Please design the push key for a control panel that is sealed by an unbroken film. A finger presses anywhere on a round field 18 mm across, and the key passes the push to a small switch.

Heights in mm from the top of the switch's button, on the key's axis:
- Button: 3.5 across; it moves 0.25 down, clicks at 3.2 N and returns the key. Its 6 x 6 body starts 3.5 lower.
- Housing: a hole 18.5 across, from -0.5 up to 1.6.
- Film: underside at 1.85, bonded round the hole.
- Circuit board: -7.

The key is loose between film and button and must not push the film off its bond while the panel lies face down for assembly. Heights may vary by some tenths, and that must never hold the switch down. Each panel has six, so we need 18,000 a year.

Eighteen thousand small round parts a year suit injection moulding, and white ABS is stiff enough for a 3.2 N click.

The body is 18 mm across, with 0.25 mm of play in the hole. Its top stands at 1.8 mm, just under the film, and is crowned by 0.4 mm. If tolerances lift the key, it meets the film's soft middle and not the bonded rim, so the film gives way before the switch closes.

A flange 21 mm across is wider than the hole, so the housing, not the film's bond, stops a key that is pushed outward. It lies 0.5 mm below the housing, so the housing doesn't press on it when heights vary.

The underside is a flat recess about 15 mm across. The 3.5 mm button meets it wherever the key sits, so nothing has to be lined up. The recess also leaves even walls of about 1.5 mm.

CAD program (CadQuery, mm):

```python
"""Key. It carries the whole key field to the switch; its flat underside needs no lining up."""

import math
import cadquery as cq

WALL, DRAFT = 2.5, 1
DECK_Z = 82
FILM = 0.15
KEY_D = 18
KEY_FLANGE = 1.2
KEY_RIM = 1.5
KEY_Z = DECK_Z - FILM - 0.05
SWITCH_H = 7
KEY_FREE = 0.5  # over the flange, so that no sum of tolerances holds a switch down
KEY_CROWN = 0.4  # a plunger that stands high meets the film's soft middle, not its bonded rim
PANEL_Z = 73
CEILING_Z = DECK_Z - WALL


def lean(height, draft=DRAFT):
    return abs(height) * math.tan(math.radians(draft))


def post(d, zs):
    """A round post, d across at zs[0], that narrows by the draft up to zs[1]."""
    height = zs[1] - zs[0]
    cone = cq.Solid.makeCone(d / 2, d / 2 - lean(height), height, pnt=cq.Vector(0, 0, zs[0]))
    return cq.Workplane(obj=cone)


KEY_SEAT = CEILING_Z - KEY_FREE - PANEL_Z - SWITCH_H  # a key's z = 0 is the top of its switch's button
KEY_FOOT = KEY_SEAT - KEY_FLANGE


def key_form(d):
    top, crown_r = KEY_Z - PANEL_Z - SWITCH_H, (d * d / 4 + KEY_CROWN ** 2) / (2 * KEY_CROWN)
    crown = cq.Workplane("XY", origin=(0, 0, top - crown_r)).sphere(crown_r)
    return (
        post(d, (KEY_SEAT, top + 1))
        .intersect(crown)
        .faces("%CONE")
        .edges(">Z")
        .fillet(0.3)
        .union(post(d + 2 * KEY_RIM, (KEY_FOOT, KEY_SEAT)))
    )


d = KEY_D

result = key_form(d).cut(post(d - 3, (KEY_FOOT, 0)))
```
